A plug-in meter sits in the front of a mains strip and is changed while the strip is live. This piece receives it and carries the power board behind. Sizes in mm from the housing's front face and the meter's centre.

- Housing: opening 46.4 wide between 1.6 lips; groove from 1.6 to 4.0 deep, 58.8 wide; 46.4 free behind.
- Meter's back: 37 × 86, 16 deep. A pin guard, 5.7 × 26.1, centred at (14.8, 27.5), reaches 28.5 deep.
- The meter's M3 screw enters a brass insert, 4 thick and 5 long, at (0, 48.5). Its 4.8 washer needs room to 5.5 deep.
- A catch 8 wide at the meter's lower end hooks behind the front plate.
- Power board: front 29 deep, screws ST2.9 at (±16.5, 9).
- Three 4 mm leads pass behind at 7 pitch, 21.7 to 26 deep. Each starts in a crimp splice 6.4 thick, which lies from 49 to 23 below the meter's centre, 20.5 to 27 deep.
- With the meter out, a 12 mm finger must not get through.
- 20,000 a year.

This is a well, a shield and a board carrier in one, moulded in PC-ABS V0.

The plate is 112 mm long, enough to take in the screw above the meter, and its flanges run in the housing's grooves. The well is 37.4 × 86.4 mm and 16.5 deep, so the meter has 0.2 a side and never bottoms. Its walls and floor are 1.5 thick.

The floor's opening for the pin guard is 6.3 mm wide, with sloped ends that lead it in. The catch has a window about 9 wide in the lower end. Both are too narrow for a 12 mm finger. The window is open to the back, so it is formed without a slide.

A boss takes the insert below a 5.6 mm bore, in which the screw's washer can sit. Two bosses reach back to 29 mm and hold the board. Four ribs between them, at 7 mm pitch, guide the leads past the pin opening.

The model, in FreeCAD:

```python
"""Meter socket."""

import math

import FreeCAD as App
import Part
from FreeCAD import Vector

DRAFT, ROOT_R = 0.5, 0.5
WALL, MOUTH, PLAY = 1.6, 46.4, 0.2
FACE_W, FACE_T = MOUTH - 0.6, 2
FLANGE_W = 50
FLANGE_T = 2
PLATE_RIM = 1.8
STEP = WALL + PLAY
SOCKET_L = 112
C19 = dict(deep=21)
THIN = 1.5
COVER_RIB = 1.3
BUS = C19["deep"] + THIN
TRUNK_D = 2.5
TRUNK_PITCH = 7
SPLICE_L = 26
SPLICE_Y = -36
METER_R = 2.5
METER_Y = -5.5
EAR_Y = 48.5
BOARD_PLAY = 0.4
TRAY_W = 37
TRAY_L = 86
WELL_H = 16.5
CATCH_W = 8
CATCH_BARB = 0.7
CATCH_Y = -TRAY_L / 2 - PLAY - CATCH_BARB
BOSS_D = 6
PILOT_D = 2.4
SCREW_WELL = 5.5
KEEPER = (4.8, 2.3, 0.4)
INSERT_D = 4
INSERT_L = 5
PIN_PITCH = 2.54
POWER_Y = 29
POWER_SCREWS = [(-16.5, 9), (16.5, 9)]
LINK_NETS = ["GND", "+3V3", "READY", "MISO", "MOSI", "SCK", "CS", "CAL", "GND"]
LINK_AT = (14.8, 27.5)
LINK_N = len(LINK_NETS)
GUARD = (3.3, LINK_N * PIN_PITCH + 0.8)
GUARD_WALL = 1.2


def rounded(width, length, radius, z):
    """A rectangle with rounded corners."""
    x, y = width / 2 - radius, length / 2 - radius
    centres = [Vector(x, y, z), Vector(-x, y, z), Vector(-x, -y, z), Vector(x, -y, z)]
    if radius == 0:
        return Part.makePolygon(centres + centres[:1])
    arcs = [
        Part.makeCircle(radius, centre, Vector(0, 0, 1), 90 * i, 90 * i + 90)
        for i, centre in enumerate(centres)
    ]
    edges = []
    for arc, following in zip(arcs, arcs[1:] + arcs[:1]):
        start = arc.valueAt(arc.LastParameter)
        end = following.valueAt(following.FirstParameter)
        edges += [arc, Part.makeLine(start, end)]
    return Part.Wire(edges)


def drafted(width, length, radius, z, height, draft=DRAFT):
    """A block that narrows from z on, upwards or, with a negative height, downwards."""
    inset = abs(height) * math.tan(math.radians(draft))
    end = rounded(width - 2 * inset, length - 2 * inset, max(radius - inset, 0), z + height)
    return Part.makeLoft([rounded(width, length, radius, z), end], True, True)


def drafted_pin(radius, x, y, z, height):
    """A round pin that narrows from z on, like a drafted block."""
    tip = radius - abs(height) * math.tan(math.radians(DRAFT))
    return Part.makeCone(radius, tip, abs(height), Vector(x, y, z), Vector(0, 0, height))


def edges_at(shape, z):
    """The edges that lie at height z."""
    return [e for e in shape.Edges if all(abs(v.Z - z) < 1e-5 for v in e.Vertexes)]


def plate(length, wall=FACE_T):
    """A face between the body's lips, with a flange in the groove on each side."""
    part = drafted(FLANGE_W, length, 1, -STEP - FLANGE_T, STEP + FLANGE_T, 2 * DRAFT)
    lead_in = math.sqrt(2) / 2  # the flanges' lead-in
    profile = [
        (-length / 2, 0),
        (-length / 2, -STEP - lead_in),
        (-length / 2 + lead_in, -STEP),
        (length / 2 - lead_in, -STEP),
        (length / 2, -STEP - lead_in),
        (length / 2, 0),
        (-length / 2, 0),
    ]
    outline = Part.makePolygon([Vector(FACE_W / 2, y, z) for y, z in profile])
    side = Part.Face(outline).extrude(Vector(FLANGE_W, 0, 0))
    part = part.cut(side).cut(side.mirror(Vector(0, 0, 0), Vector(1, 0, 0)))
    part = part.makeChamfer(0.5, edges_at(part, 0))
    hollow = Part.Face(
        rounded(FACE_W - 2 * PLATE_RIM, length - 2 * PLATE_RIM, 1, -wall)
    ).extrude(Vector(0, 0, -STEP - FLANGE_T))
    hollow = hollow.makeFillet(ROOT_R, edges_at(hollow, -wall))
    return part.cut(hollow)


def well():
    """The room that the meter's back takes in its socket."""
    room = drafted(TRAY_W + 2 * PLAY, TRAY_L + 2 * PLAY, METER_R, 0, -WELL_H)
    return room.makeFillet(ROOT_R, edges_at(room, -WELL_H))


def catch_window():
    """Opens the well's lower end behind the face, whose edge the meter's catch takes."""
    height = WELL_H + THIN - FACE_T
    spread = 2 * height * math.tan(math.radians(DRAFT))
    window = drafted(CATCH_W + 1 + spread, 2 * THIN + spread, 0, -WELL_H - THIN, height)
    return window.translated(Vector(0, CATCH_Y, 0))


back, ribs_from = -WELL_H - THIN, SPLICE_Y + SPLICE_L / 2 + 3
mouth_w, mouth_l = (size + 2 * GUARD_WALL + 0.6 for size in GUARD)

socket = plate(SOCKET_L).translated(Vector(0, -METER_Y, 0))

# the well and all behind it
socket = socket.fuse(
    drafted(
        TRAY_W + 2 * (PLAY + THIN),
        TRAY_L + 2 * (PLAY + THIN),
        METER_R + THIN,
        -FACE_T,
        back + FACE_T,
    )
)
ear = drafted_pin(INSERT_D + 0.3, 0, EAR_Y, -FACE_T, -SCREW_WELL - INSERT_L - 1)
# turned so that the cone's seam lies inside the well's wall
ear.rotate(Vector(0, EAR_Y, 0), Vector(0, 0, 1), 90)
socket = socket.fuse(ear)
socket = socket.cut(well()).cut(catch_window())

# the captive screw's thread draws back into this bore
socket = socket.cut(drafted_pin(KEEPER[0] / 2 + BOARD_PLAY, 0, EAR_Y, 0, -SCREW_WELL))
socket = socket.cut(drafted_pin(INSERT_D / 2, 0, EAR_Y, -SCREW_WELL, -INSERT_L - 1))

# ribs guide the leads past the link
rib = drafted(COVER_RIB, TRAY_L / 2 - ribs_from, 0, back, -back - BUS - TRUNK_D - 1)
for i in range(4):
    at = Vector((i - 1.5) * TRUNK_PITCH, (ribs_from + TRAY_L / 2) / 2, 0)
    socket = socket.fuse(rib.translated(at))
for x, y in POWER_SCREWS:
    socket = socket.fuse(drafted_pin(BOSS_D / 2, x, y, back, -POWER_Y - back))
    socket = socket.cut(drafted_pin(PILOT_D / 2, x, y, -POWER_Y, POWER_Y + back))

# a funnel for the link's guard
slope = math.tan(math.radians(50))
funnel = [
    (-mouth_l / 2 - 1, 0),
    (-mouth_l / 2, -slope),
    (-mouth_l / 2, -THIN),
    (mouth_l / 2, -THIN),
    (mouth_l / 2, -slope),
    (mouth_l / 2 + 1, 0),
    (-mouth_l / 2 - 1, 0),
]
outline = Part.makePolygon(
    [Vector(LINK_AT[0] - mouth_w / 2, LINK_AT[1] + y, -WELL_H + z) for y, z in funnel]
)
socket = socket.cut(Part.Face(outline).extrude(Vector(mouth_w, 0, 0)))

result = socket.removeSplitter()
Part.show(result)
```
